Over the tray of a window robot this cover closes two greased gearboxes and a vacuum duct, and carries the fan and two boards at z 47; 100,000 a year. From the robot's middle, with z from the glass, it lies at z 35.5 on ten 6.2 mm bosses standing 0.8 higher, at ±(−32.5, 80), ±(−32.2, 32), ±(27.5, 54.5), ±(59.6, 86) and ±(7, 109), and seals on the duct's wall, which ends at z 34.5. It holds 24 mm bearings at (0, ±73), z 38.8 to 43.8, under 130 N sideways, and 4 mm gear pins at ±(25.6, 87.8) up to z 43.5; a 61 mm impeller with a 26.5 mm inlet lip turns above it, below a fan carrier that seals at z 47 and is screwed at radius 42, 28° from x and every 90°, and two hot motors lie beside it at x ±47. Their worms lie at z 35.5, and the cover holds the upper halves of the worms' bearings, 9 mm across and 4 wide, at ±(47, 102.3). The boards are screwed down at ±(19, 54), ±(−25, 93) and ±(−31, 50), and a pressure sensor on one of them taps the duct at (21.2, 44.2).

The cover has to locate bearings and pins accurately although it and the tray shrink differently. So two bosses, at ±(−32.2, 32), and the two gear pins enter slots that all point at the robot's middle. They hold the cover sideways and let it grow along. The other eight bosses have 0.4 mm of room.

It is one ABS moulding, a 2 mm plate with humps over the gears. The bearing seats are solid and 0.08 mm tight, with a cone to lead the rings in.

A ring of 34 mm inner radius rises to z 47 as the fan's housing, round an inlet hole of 27.6 mm that leaves the impeller's lip about 0.55 mm free. Two windows in this ring, 11 mm wide, bleed exhaust toward the motors, and the plate is cut away there so that they lie in the open. Underneath, two low ribs form a groove for the duct's gasket.

The model, in CadQuery:

```python
"""Inner cover."""

import math
import cadquery as cq

LENGTH, WIDTH = 290, 144
END_R = WIDTH / 2
WHEEL_Y = LENGTH / 2 - END_R
DRAFT = 0.6
SHUT_OFF = 4  # the lean of an opening's edge where the mould's halves shut on each other
ROOT_R = 0.6
BUTTON_Y = -90.5
WALL = 2
SPLIT_Z = 35.5  # the cover meets the base on the worms' axes
COVER_Z = SPLIT_Z + WALL
DUCT_X, DUCT_Y, DUCT_CORNER, COVER_R = 25, 48, 4, 35.5
CHAMBER_R = 26.3
PIN_BAY_R = 19.8
WORM_BAY = 5.6
BAY_END_AT = 22.3
COWL_END_AT = 22.7
GASKET_GAP = 1
GROOVE_W, GROOVE_WALL, GROOVE_H = 3.4, 1, 1.8
BOSS_D = 6.2
PILOT_D = 2.3
LUG_D = 9
LUG_SEAT = 0.8
LUG_ROOM, LUG_CLEAR_D, SLOT_FLOAT = 0.4, 3.4, 0.3  # room for the scatter between two mouldings; the hole is ISO 273 medium
DOWEL_BOSS = (-32.2, 32)  # these two bosses and the two gear pins centre the cover on the tray
WORM_BOSS = (59.6, 86)
EYE_BOSS = (7, 109)
COVER_SCREWS = ((-32.5, 80), DOWEL_BOSS, (27.5, 54.5), WORM_BOSS, EYE_BOSS)  # at each end
SPREAD = 0.12
GEAR_MODULE, GEAR_TEETH, PINION_TEETH, PINION_SHIFT, PINION_ANGLE = 1, 48, 10, 0.4, 30
WORM_MODULE, WORM_STARTS, WORM_PD, WORM_WHEEL_TEETH = 0.7, 2, 7, 50
WORM_WHEEL_HUB_R = 7.9
WORM_WHEEL_TOP_Z = 39.4
PIN_D = 4
PIN_L = 28
PIN_Z = 15.5
PIN_BOSS_D = 8
END_PLAY = 0.1
PIN_FLOAT = 0.1  # each way in the cover's slot, whose ends carry the pin against the tooth forces
LEAD_ANGLE = math.degrees(math.asin(WORM_STARTS * WORM_MODULE / WORM_PD))
WORM_PITCH = math.pi * WORM_MODULE / math.cos(math.radians(LEAD_ANGLE))
WORM_WHEEL_PD = WORM_WHEEL_TEETH * WORM_PITCH / math.pi
PIN_R = ((GEAR_TEETH + PINION_TEETH) / 2 + PINION_SHIFT) * GEAR_MODULE + SPREAD
PIN_X, PIN_Y = PIN_R * math.cos(math.radians(PINION_ANGLE)), WHEEL_Y + PIN_R * math.sin(math.radians(PINION_ANGLE))
WORM_X = PIN_X + (WORM_WHEEL_PD + WORM_PD) / 2 + SPREAD
HUB_BEARING = (15, 24, 5)  # 6802 2RS: its rubber seals keep the wet air out of the gearbox
WORM_BEARING = (4, 9, 4)  # 684 ZZ, with shields; the open 684 is only 2.5 wide
UPPER_BEARING_Z, SEAT_LAND, SEAT_CORNER_R, WORM_BEARING_AT, SEAT_LIP = 38.8, 3, 0.2, -16.5, 1.2
WORM_TIP = -18.5
MOTOR_AT = 23
MOTOR_D = 27.7
MOTOR_L = 38
BRACKET_W = 28
BRACKET_TOP = 8
FOOT_SCREW_AT = 14.5
PRESS = 0.03
SEAT_PRESS = 0.08
FAN_R, FAN_RING_Z, INLET_D = 34, 47, 24
BLEED_ANGLE, BLEED_W, BLEED_Z = 12, 11, 44
CARRIER_Z = FAN_RING_Z + GASKET_GAP + WALL
FAN_LUG_R, FAN_LUG_ANGLE = 42, 28
BOARD_Z = 47
BOARD_SCREWS = ((19, 54), (-25, 93), (-31, 50))
BOARD_RESTS = ((0, 46.5), (0, -BUTTON_Y))
CHIMNEY_AT, CHIMNEY_D, CHIMNEY_BORE, CHIMNEY_TAP_D = (21.2, 44.2), 9, 5, 1.5


def tan(degrees):
    return math.tan(math.radians(degrees))


def polar(r, degrees):
    return r * math.cos(math.radians(degrees)), r * math.sin(math.radians(degrees))


def both_ends(points):
    return [(s * x, s * y) for s in (1, -1) for x, y in points]


FAN_SCREWS = [polar(FAN_LUG_R, FAN_LUG_ANGLE + 90 * k) for k in range(4)]


def placed(body, points):
    """Copies of a body at the points."""
    return cq.Workplane("XY").pushPoints(points).eachpoint(lambda loc: body.val().moved(loc))


def twice(body):
    """A body and its copy at the robot's other end."""
    return body.union(body.rotate((0, 0, 0), (0, 0, 1), 180))


def turned(profile):
    """Revolves a profile of (radius, z) corners about Z; a third number rounds its corner."""
    section = cq.Sketch().polygon([(r, z) for r, z, *_ in profile + profile[:1]])
    for r, z, radius in (corner for corner in profile if len(corner) == 3):
        section = section.vertices(cq.NearestToPointSelector((r, z, 0))).fillet(radius).reset()
    return cq.Workplane("XZ").placeSketch(section).revolve(360, (0, 0, 0), (0, 1, 0))


def post(d, z0, z1, draft=DRAFT):
    """A round post that stands on z0 and is d across at its tip z1."""
    return turned([(0, z0), (d / 2 + abs(z1 - z0) * tan(draft), z0), (d / 2, z1), (0, z1)])


def boss(d, z0, z1, draft=DRAFT):
    """A post with a rounded root."""
    root, sunk = d / 2 + abs(z1 - z0) * tan(draft), z0 - math.copysign(0.5, z1 - z0)
    return turned(
        [(0, sunk), (root + ROOT_R + 0.1, sunk), (root + ROOT_R + 0.1, z0), (root, z0, ROOT_R), (d / 2, z1), (0, z1)]
    )


def round_roots(body, z, radius=ROOT_R):
    """Rounds the root of every wall that stands on the level z."""
    floors = body.faces("+Z").filter(lambda f: abs(f.Center().z - z) < 0.01)
    walls = body.faces().filter(lambda f: f.BoundingBox().center.z > z + 0.01)
    wall_edges = walls.edges().vals()
    roots = [e for e in floors.edges().vals() if any(e.isSame(w) for w in wall_edges)]
    return body.newObject(roots).fillet(radius)


def hole(d, mouth, floor, draft=0.0, lead_in=0.0):
    """The form of a hole that is d across at its mouth."""
    way = math.copysign(lead_in, floor - mouth)
    entry = [(d / 2 + lead_in, mouth), (d / 2, mouth + way)] if lead_in else [(d / 2, mouth)]
    return turned([(0, mouth), *entry, (d / 2 - abs(floor - mouth) * tan(draft), floor), (0, floor)])


def pilot(mouth, floor):
    """The cored hole for a 2.9 thread-forming screw."""
    return hole(PILOT_D, mouth, floor, 0.5, 0.3)


def locating_slot(d, play, place, mouth, floor, lead_in):
    """A blind slot, d wide, that points at the robot's middle: it holds sideways, and lets two mouldings shrink differently."""
    slot = cq.Workplane("XY", origin=(0, 0, mouth)).slot2D(2 * play + d, d).extrude(floor - mouth)
    entry = (
        cq.Workplane("XY", origin=(0, 0, mouth - lead_in))
        .slot2D(2 * play + d + 2 * lead_in, d + 2 * lead_in)
        .extrude(2 * lead_in)
        .faces(">Z")
        .chamfer(lead_in)
        .faces(">Z")
        .workplane(offset=-lead_in)
        .split(keepTop=True)
    )
    angle = math.degrees(math.atan2(place[1], place[0]))
    return slot.union(entry).rotate((0, 0, 0), (0, 0, 1), angle).translate((place[0], place[1], 0))


def bearing_seat(mouth, lead_in, floor):
    """The solid seat of a 6802, with a cone that leads the ring in. Its corner is rounded less than the ring's own edge."""
    r, start = (HUB_BEARING[1] - SEAT_PRESS) / 2, mouth + math.copysign(lead_in, floor - mouth)
    return turned([(0, mouth), (r + 0.35, mouth), (r, start), (r, floor, SEAT_CORNER_R), (0, floor)])


def worm_box(half, at0, at1, top, draft=0):
    """A block about the worm's axis, from the split up; it narrows upward by the draft."""
    return (
        cq.Workplane("XY", origin=(WORM_X, PIN_Y - (at0 + at1) / 2, SPLIT_Z))
        .rect(2 * half, at1 - at0)
        .extrude(top - SPLIT_Z, taper=draft)
    )


def barrel(r, at0, at1):
    """A cylinder on the worm's axis."""
    return cq.Workplane("XZ", origin=(WORM_X, PIN_Y - at0, SPLIT_Z)).circle(r).extrude(at1 - at0)


def vault(r, at0, at1):
    """A half cylinder over the worm's axis, with drafted ends."""
    return worm_box(r + 2, at0, at1, SPLIT_Z + r + 1, 1).intersect(barrel(r, at0 - 1, at1 + 1))


def duct(grow=0.0):
    """The vacuum duct: it lies under the fan, between the two greased gearboxes."""
    gearboxes = (
        cq.Workplane("XY", origin=(0, 0, SPLIT_Z))
        .pushPoints(both_ends([(0, WHEEL_Y)]))
        .circle(CHAMBER_R + WALL - grow)
        .extrude(-GROOVE_H)
    )
    return (
        cq.Workplane("XY", origin=(0, 0, SPLIT_Z))
        .rect(2 * (DUCT_X + grow), 2 * (DUCT_Y + grow))
        .extrude(-GROOVE_H)
        .edges("|Z")
        .fillet(DUCT_CORNER + grow)
        .cut(gearboxes)
        .edges("|Z")
        .filter(lambda e: abs(e.Center().x) < DUCT_X - DUCT_CORNER - 1)
        .fillet(DUCT_CORNER + grow)
    )


def duct_band(inner, outer):
    """A strip that follows the duct's wall, measured from the wall's middle."""
    return duct(WALL / 2 + outer).cut(duct(WALL / 2 + inner))


def lug(x, y):
    """The lug of a screw beside the duct or a gearbox; it reaches toward its wall."""
    angle = math.degrees(math.atan2(WHEEL_Y - y if y > DUCT_Y else 0, -x))
    return (
        cq.Workplane("XY", origin=(4, 0, SPLIT_Z))
        .slot2D(8 + LUG_D, LUG_D)
        .extrude(WALL)
        .rotate((0, 0, 0), (0, 0, 1), angle)
        .translate((x, y, 0))
    )


SEAT_AT0, SEAT_AT1 = WORM_BEARING_AT - 0.05, WORM_BEARING_AT + WORM_BEARING[2] + 0.05
WORM_SEAT_R, SEAT_LIP_R = (WORM_BEARING[1] - PRESS) / 2, WORM_BEARING[1] / 2 - 0.6
PEDESTAL_AT0 = WORM_TIP - 1 - WALL
PEDESTAL_AT1 = SEAT_AT1 + SEAT_LIP
BRACKET_BAY = BRACKET_W / 2 + 0.15
HUB_TOP_Z = UPPER_BEARING_Z + HUB_BEARING[2]


def humps(grow):
    """The room over one gearbox, or the form that lies so far outside it."""
    bay_r, bay_z, cowl_z = PIN_BAY_R - 0.2 + grow, UPPER_BEARING_Z + grow, SPLIT_Z + BRACKET_TOP + 0.5 + grow
    # over the bracket, and open toward the motor
    cowl = worm_box(BRACKET_BAY + 0.3 + grow, MOTOR_AT - 5 - grow, MOTOR_AT + 5, cowl_z, 1)
    if not grow:
        cowl = cowl.edges("not <Z").fillet(ROOT_R)
    cowl = cowl.intersect(worm_box(BRACKET_W, 0, COWL_END_AT, cowl_z + 1, SHUT_OFF))
    hub = post(HUB_BEARING[1] - 3 + 3.8 * grow, SPLIT_Z, HUB_TOP_Z + 0.6 + grow, 1)
    bay = turned(
        [(0, SPLIT_Z), (bay_r + (bay_z - SPLIT_Z) * tan(1), SPLIT_Z), (bay_r, bay_z, ROOT_R + grow / 2), (0, bay_z)]
    )
    wheel_hub = post(2 * (WORM_WHEEL_HUB_R + 1 + grow), SPLIT_Z, WORM_WHEEL_TOP_Z + 0.7 + grow, 1)
    return (
        hub.translate((0, WHEEL_Y, 0))
        .union(bay.translate((PIN_X, PIN_Y, 0)))
        .union(wheel_hub.translate((PIN_X, PIN_Y, 0)))
        .union(vault(WORM_BAY + grow, PEDESTAL_AT1 - grow, BAY_END_AT - 2))
        .union(vault(SEAT_LIP_R + 1.3 * grow, WORM_TIP - 1 - grow, 0))
        .union(cowl)
    )


def bleeds():
    """Two windows in the fan's housing, on its exhaust side: each blows on one wheel motor."""
    window = (
        cq.Workplane("XY", origin=(FAN_R + (WALL - 0.1) / 2, 0, SPLIT_Z))
        .rect(WALL + 3.1, BLEED_W)
        .extrude(BLEED_Z - SPLIT_Z, taper=3)
    )
    return twice(window.rotate((0, 0, 0), (0, 0, 1), BLEED_ANGLE))


def make_plate():
    """The flat of the cover, with the lugs of its screws."""

    def discs(r, points):
        return cq.Workplane("XY", origin=(0, 0, SPLIT_Z)).pushPoints(points).circle(r).extrude(WALL)

    plate = (
        cq.Workplane("XY", origin=(0, 0, SPLIT_Z))
        .slot2D(2 * (WHEEL_Y + COVER_R), 2 * COVER_R, 90)
        .extrude(WALL)
        .union(discs(FAN_R + WALL + 1, [(0, 0)]))
        .union(discs(PIN_BAY_R + WALL + 0.8, both_ends([(PIN_X, PIN_Y)])))
    )
    for at in COVER_SCREWS:
        plate = plate.union(twice(lug(*at)))
    return (
        plate.union(discs(LUG_D / 2, FAN_SCREWS))
        .union(discs(BOSS_D / 2 + 1, both_ends(BOARD_SCREWS)))
        .union(twice(worm_box(WORM_BAY + WALL + 0.8, PEDESTAL_AT0 - 0.8, FOOT_SCREW_AT, COVER_Z)))
        .union(twice(worm_box(BRACKET_BAY + WALL + 1.2, PIN_Y - WORM_BOSS[1], BAY_END_AT - 0.3, COVER_Z)))
        # the motor lies in the open
        .cut(twice(worm_box(MOTOR_D / 2 + 1, BAY_END_AT - 0.3, MOTOR_AT + MOTOR_L + 1.5, COVER_Z)))
    )


def make_inner_cover():
    post_z, thrust_z = CARRIER_Z - WALL + LUG_SEAT, WORM_WHEEL_TOP_Z + END_PLAY
    cover = make_plate()
    # The groove in which the duct's gasket is stuck; the tray's wall enters it
    for inner, outer in ((-GROOVE_W / 2 - GROOVE_WALL, -GROOVE_W / 2), (GROOVE_W / 2, GROOVE_W / 2 + GROOVE_WALL)):
        cover = cover.union(duct_band(inner, outer))
    # Fan housing with its inlet, its cooling windows and the carrier's posts
    cover = cover.union(
        turned([(FAN_R - 0.1, COVER_Z), (FAN_R + WALL + 0.1, COVER_Z), (FAN_R + WALL, FAN_RING_Z), (FAN_R, FAN_RING_Z)])
    )
    cover = cover.union(twice(humps(WALL)))
    cover = round_roots(cover, COVER_Z)
    cover = (
        cover.cut(hole(INLET_D + 3.6, SPLIT_Z, COVER_Z))
        .cut(bleeds())
        .union(placed(boss(BOSS_D, COVER_Z, post_z), FAN_SCREWS))
        .cut(placed(pilot(post_z, COVER_Z + 0.5), FAN_SCREWS))
    )
    # The gearboxes, with the seats of their bearings and pins
    cover = (
        cover.union(placed(boss(2.6, COVER_Z, BOARD_Z, 2), both_ends(BOARD_RESTS)))
        .cut(twice(humps(0)))
        .cut(twice(barrel(WORM_SEAT_R, SEAT_AT0 - 0.25, SEAT_AT1 + 0.25)))
        .cut(placed(bearing_seat(SPLIT_Z, HUB_TOP_Z - SEAT_LAND - SPLIT_Z, HUB_TOP_Z), both_ends([(0, WHEEL_Y)])))
        .union(placed(post(PIN_BOSS_D - 0.6, thrust_z, BOARD_Z), both_ends([(PIN_X, PIN_Y)])))
        .cut(twice(locating_slot(PIN_D + 0.02, PIN_FLOAT, (PIN_X, PIN_Y), thrust_z, PIN_Z + PIN_L + 0.5, 0.4)))
        .cut(twice(locating_slot(BOSS_D + 0.04, SLOT_FLOAT, DOWEL_BOSS, SPLIT_Z, SPLIT_Z + LUG_SEAT, 0.3)))
    )
    # The screws of the board and of the cover
    seats = [at for at in COVER_SCREWS if at != DOWEL_BOSS]
    cover = (
        cover.union(placed(boss(BOSS_D, COVER_Z, BOARD_Z), both_ends(BOARD_SCREWS)))
        .cut(placed(pilot(BOARD_Z, COVER_Z + 0.3), both_ends(BOARD_SCREWS)))
        .union(placed(post(LUG_D - 0.6, COVER_Z, COVER_Z + LUG_SEAT, 0), both_ends(COVER_SCREWS)))
        .cut(placed(hole(BOSS_D + LUG_ROOM, SPLIT_Z, SPLIT_Z + LUG_SEAT, lead_in=0.3), both_ends(seats)))
        .cut(placed(hole(LUG_CLEAR_D, SPLIT_Z, COVER_Z + LUG_SEAT), both_ends(COVER_SCREWS)))
    )
    # Chimney to the pressure sensor: a dead end behind a small hole, so no air flows to carry water in
    return (
        cover.union(placed(boss(CHIMNEY_D, COVER_Z, BOARD_Z - GASKET_GAP), [CHIMNEY_AT]))
        .cut(placed(hole(CHIMNEY_BORE + 0.2, BOARD_Z - GASKET_GAP, COVER_Z, DRAFT), [CHIMNEY_AT]))
        .cut(placed(hole(CHIMNEY_TAP_D, COVER_Z, SPLIT_Z), [CHIMNEY_AT]))
    )


result = make_inner_cover()
```
